- Lifts one corner of a 45 g quadcopter: 11.3 g of thrust in hover, clockwise seen from above.
- Direct on a motor shaft 0.8 mm in diameter, which stands 3.5 mm above the motor's flat top.
- The motor gives 0.6 N mm continuously and 1.05 N mm briefly, and reaches about 28,500 rpm under load.
- Room while turning: 28 mm radius; a tail fin overhangs the disc 5 mm above the motor's top.
- Folded for carrying, the next propeller lies nearly parallel, 9.2 mm away, at the same height.
- Hover power counts: the cell is small.
- It must push on by hand press and stay on in flight. Beginners will hit walls and grass with it.
- 200,000 a year.

For hover power I want the largest disc that leaves a margin to the body: two blades to 25 mm radius inside the 28 allowed. Two blades also lie flat along a folded arm, where four would not.

The widest chord is 6.2 mm, so neighbours 9.2 mm apart stay clear. Pitch falls from 30° at the root to 10° at the tip, since the tip moves fastest. The section is cambered by 6 per cent of the chord, which leaves it slightly hollow underneath, for lift at this small size.

PA6 fills thin blades and survives knocks. They are 0.68 mm thick over most of the span, with 0.24 mm edges. At 28,500 rpm a blade of some 0.07 g pulls with about 8.5 N, only a few MPa at its root.

The hub is 4.8 mm across. Three flats at 0.7 mm grip the 0.8 mm shaft, which is gentler on the hub than a full tight bore, and it sits 0.3 mm above the motor.

The model, in CadQuery:

```python
"""Propeller A. z = 0 is the hub's underside, 0.3 mm above the motor's top."""

import math
import cadquery as cq

PROP_R = 25
HUB_D = 4.8
HUB_H = 3.4
BLADE = [  # radius, height, chord, angle, thickness, thickness of the edges: as thin as nylon fills
    (1.4, 1.35, 2.6, 30, 1.1, 0.5), (4.5, 1.2, 4.2, 28, 0.85, 0.4), (8.5, 1.0, 5.6, 22.5, 0.68, 0.24), (13, 0.95, 6.2, 17, 0.68, 0.24),
    (17.5, 0.95, 5.8, 13.5, 0.68, 0.24), (21, 0.95, 5, 11.5, 0.68, 0.24), (23.5, 0.95, 3.8, 10.5, 0.58, 0.24), (PROP_R, 0.95, 1.8, 10, 0.58, 0.24)]
BLADE_CAMBER = 0.06  # of the chord: the underside is hollow
HUB_BORE_D, HUB_GRIP_D = 1, 0.7  # three flats in the bore grip the 0.8 shaft


def turned(profile):
    """A half section (r, z), revolved about z."""
    return cq.Workplane("XZ").polyline(profile).close().revolve(360, (0, 0), (0, 1))


def blade_section(r, z, chord, angle, thick, edge):
    """The blade's outline at radius r, pitched to lift when it turns clockwise."""
    a = math.radians(-angle)

    def place(y, h, rise=0.0):
        return (y * math.cos(a) - h * math.sin(a), z + y * math.sin(a) + h * math.cos(a) + rise)

    land, camber = edge / 2, BLADE_CAMBER * chord
    nose, tail = -chord / 2, chord / 2
    back = place(-chord * 0.1, camber + thick / 2)
    belly = place(-chord * 0.1, camber - thick / 2)
    return (
        cq.Workplane("YZ", origin=(r, 0, 0))
        .moveTo(*place(nose, 0, land))
        .spline([back, place(tail, 0, land)], includeCurrent=True)
        .lineTo(*place(tail, 0, -land))
        .spline([belly, place(nose, 0, -land)], includeCurrent=True)
        .close()
        .val()
    )


def make_propeller_a():
    blade, r = cq.Solid.makeLoft([blade_section(*section) for section in BLADE]), HUB_D / 2
    hub = turned([(0, 0), (r + 0.03, 0), (r - 0.02, HUB_H - 0.4), (r - 0.35, HUB_H), (r - 0.6, HUB_H), (r - 0.75, HUB_H - 0.2), (0, HUB_H - 0.2)])
    bore = (
        cq.Workplane("XY")
        .polygon(3, 2 * HUB_GRIP_D)
        .extrude(HUB_H)
        .intersect(cq.Workplane("XY").circle(HUB_BORE_D / 2).extrude(HUB_H))
    )
    return (
        hub.union(cq.Workplane(obj=blade))
        .union(cq.Workplane(obj=blade.rotate((0, 0, 0), (0, 0, 1), 180)))
        .cut(bore)
        .cut(turned([(0, 0), (0.7, 0), (0.3, 0.35), (0, 0.35)]))  # lead-in
    )


result = make_propeller_a()
```
